A vacuum gripper has an upright rectangular frame in front of a robot's tool flange. Two of these members tie its upper and lower beams together and join them to the flange. Heights are from the tool axis.

1. The lower beam's top face is at −95 mm and the upper beam's underside at +265 mm. Both beams are 80 mm square and have four 9 mm through holes on a 40 mm square above and below the member.
2. From behind, an 80 mm square spacer meets the member, centred at height 0. Its end has four M8 threads on a 40 mm square. The beams' centre plane lies 40 mm in front of that end.
3. In a hard stop each beam loads the member with up to 750 N along the tool axis.
4. Every kilogram comes off the payload. Users will want to attach hoses and sensors.
5. 200 are needed each year.

Low mass and places to attach things point to slotted aluminium profile, 80 × 80 mm, in 6063-T6. It is sawn to 360 mm, the distance between the beams.

The profile's four cores lie on the same 40 mm square as the beams' holes. I tap them M8, 24 mm deep, at both ends, so screws through the beams pull the frame together without brackets. Four 9 mm cross holes, centred 95 mm from the lower end, let M8 screws pass through into the spacer. These holes come out in the profile's 8 mm slots, where a bare head would crush the lips, so each screw takes a washer 28 mm across and 3 mm thick.

The upper beam is the worse load: 750 N at 305 mm is 229 N m on the spacer joint. Two screws 40 mm from the other two take 229 / (2 × 0.04) = 2.9 kN each, which an M8 screw's preload covers. Sawing, drilling in a jig and tapping are all the work there is.

CAD program (FreeCAD, mm):

```python
"""Frame strut. It stands on its lower end at z = 0; the tool axis runs along x at z = 95."""

import FreeCAD as App
import Part
from FreeCAD import Vector

TAP_DRILL = {3: 2.5, 4: 3.3, 5: 4.2, 6: 5, 8: 6.8, 10: 8.5, 12: 10.2, 16: 14, 20: 17.5, 24: 21}
CLEARANCE = {3: 3.4, 4: 4.5, 5: 5.5, 6: 6.6, 8: 9, 10: 11, 12: 13.5, 16: 17.5, 20: 22}


def grid(xs, ys):
    return [(x, y) for x in xs for y in ys]


PROFILE, CORES = 80, grid((-20, 20), (-20, 20))             # slot-8 profile 80 x 80
FRAME_LOW = -175
FRAME_HIGH = 345


def four_ways(corners):
    return [[(x * c - y * s, x * s + y * c) for x, y in corners] for c, s in ((1, 0), (0, 1), (-1, 0), (0, -1))]


def quartered(corners):
    """An outline from its first eighth."""
    return sum(four_ways(corners + [(y, x) for x, y in corners[::-1]]), [])


PROFILE_OUTLINE = quartered([(40, 16), (36, 16), (36, 12), (33, 12), (28, 16), (28, 24), (33, 28), (36, 28), (36, 24), (40, 24), (40, 38)])
PROFILE_VOIDS = [quartered([(16, 10)]), *four_ways([(24, -8), (35, -7), (35, 7), (24, 8)])]      # the webs between them bear the cross screws


def prism(corners, length):
    """A bar of that outline, standing on z = 0."""
    points = [Vector(x, y, 0) for x, y in corners]
    return Part.Face(Part.makePolygon(points + points[:1])).extrude(Vector(0, 0, length))


FRAME_HEIGHT = FRAME_HIGH - FRAME_LOW
length = FRAME_HEIGHT - 2 * PROFILE
thread = 24
cross_height = -FRAME_LOW - PROFILE

bar = prism(PROFILE_OUTLINE, length)
voids = [prism(void, length) for void in PROFILE_VOIDS]
cores = [Part.makeCylinder(TAP_DRILL[8] / 2, length, Vector(x, y, 0)) for x, y in CORES]
bar = bar.cut(voids + cores)

end_threads = [Part.makeCylinder(8 / 2, thread, Vector(x, y, z)) for z in (0, length - thread) for x, y in CORES]
bar = bar.cut(end_threads)

cross_holes = [Part.makeCylinder(CLEARANCE[8] / 2, PROFILE, Vector(-PROFILE / 2, y, cross_height + z), Vector(1, 0, 0))
               for y, z in CORES]
bar = bar.cut(cross_holes)

result = bar
Part.show(result)
```
